Users turn the tap of a hot-water urn with this lever, a quarter turn at a time. It stands out sideways from the tap's brass plug, on a flat face 6 mm from the plug's axis with an M5 thread 9.3 mm deep. The plug can reach nearly 100 °C and needs up to 250 N mm to turn; the fingers should not have to push with more than about 8 N, nor feel the heat. Steam, drips and wet hands are normal. The yearly number is 20,000.

Heat at the fingers rules out bare metal, so the lever is compression moulded in black phenolic, which insulates and does not soften at 100 °C. It is 38.5 mm long. Fingers pushing about 36 mm from the plug's axis turn 250 N mm with 7 N.

An M5 × 20 stud is moulded in. Twelve millimetres sit in the lever and 8 mm stand out for the plug's thread, so no thread has to be cut in brittle phenolic.

The lever grows from 10.2 mm at the plug to 13.2 mm near its end. The thin end still has 2.6 mm of phenolic round the stud, and the thick end keeps the fingers from slipping off. The same taper, over 2 degrees a side, releases the lever from a mould that parts at the widest place. The end is rounded.

The model, in FreeCAD:

```python
"""Tap lever, drawn upright: z = 0 is the plug's flat face, 6 mm from the plug's axis, and z runs out along the lever."""

import math

import FreeCAD as App
import Part
from FreeCAD import Vector

LEVER_L = 38.5

STUD_L, STUD_IN = 20, 8  # STUD_IN is the length screwed into the plug, with thread locker
LEVER = [(0, 0), (5.1, 0), (6.6, LEVER_L - 2), (6.5, LEVER_L - 1.6), (5, LEVER_L - 1.2), (3.5, LEVER_L - 0.3), (0, LEVER_L)]
ROUND_R = 6

points = [Vector(x, 0, z) for x, z in LEVER]

# round the corner next to the tip
before, corner, tip = points[-3:]
a = (before - corner).normalize()
b = (tip - corner).normalize()
half = a.getAngle(b) / 2
setback = ROUND_R / math.tan(half)
start = corner + a * setback
end = corner + b * setback
middle = corner + (a + b).normalize() * (ROUND_R / math.sin(half) - ROUND_R)

side = Part.makePolygon(points[:-2] + [start])
arc = Part.Arc(start, middle, end).toShape()
top = Part.makePolygon([end, tip, points[0]])
section = Part.Face(Part.Wire(side.Edges + [arc] + top.Edges))

stud = Part.makeCylinder(2.5, STUD_L, Vector(0, 0, -STUD_IN))

result = section.revolve(Vector(0, 0, 0), Vector(0, 0, 1), 360).cut(stud)
Part.show(result)
```
